A connector pedestal with a 53 x 40.5 mm foot, corners R2.5, stands on a motor housing, and the joint must keep out dust and water jets to IP65. Measured from the foot's centre, with y toward the shaft end, two metal lands start at x 20.5 and -20.5, run out to the foot's edge over y -16 to 16, take all four screws and hold the rest of the joint 0.4 mm open; the pedestal's opening is 30 mm square, and a flush soft bushing, 17 x 11 mm, lies in the housing at y -12. Oil mist is likely; 20,000 a year.

The lands fix the gap, so thickness is the main choice. A sheet of 0.5 mm closes to 0.4 mm, a squeeze of 20% that does not depend on how hard the screws are tightened. Nitrile stands the oil, and a flat outline needs only a steel-rule die.

The outside follows the foot. Each land gets a notch 0.2 mm larger all round, so no rubber creeps under the metal contact. As the screws pass through the lands, the gasket has no screw holes to leak.

The window is 31 x 33 mm with R4 corners, just outside the pedestal's opening. It leaves a band 4.8 mm wide beside the lands and 3.75 mm wide at the ends. The rear band overlaps the bushing's flange by 1 mm, holds it down, and still seals on 2.75 mm of metal behind it.

The part in build123d (millimetres):

```python
"""Pedestal gasket."""

from build123d import *

PEDESTAL_FOOT = (53, 40.5)
PEDESTAL_FOOT_R = 2.5
GASKET_T = 0.5
GASKET_WINDOW = (31, 33, 4)
LAND_X, LAND_L, LAND_PLAY = 20.5, 32, 0.2  # two bare lands under the foot earth the pedestal and set the gasket's squeeze


def foot_lands(margin=0):
    """The two lands on which the pedestal stands, wider all round by margin."""
    with BuildSketch() as sketch, PolarLocations(LAND_X - margin, 2):
        Rectangle(PEDESTAL_FOOT[0] / 2, LAND_L + 2 * margin, align=(Align.MIN, Align.CENTER))
    return sketch.sketch


def gasket_outline():
    """The pedestal's foot, notched for its lands."""
    with BuildSketch() as sketch:
        RectangleRounded(*PEDESTAL_FOOT, PEDESTAL_FOOT_R)
        add(foot_lands(LAND_PLAY), mode=Mode.SUBTRACT)
        RectangleRounded(*GASKET_WINDOW, mode=Mode.SUBTRACT)
    return sketch.sketch


with BuildPart() as gasket:
    extrude(gasket_outline(), GASKET_T)

result = gasket.part
```
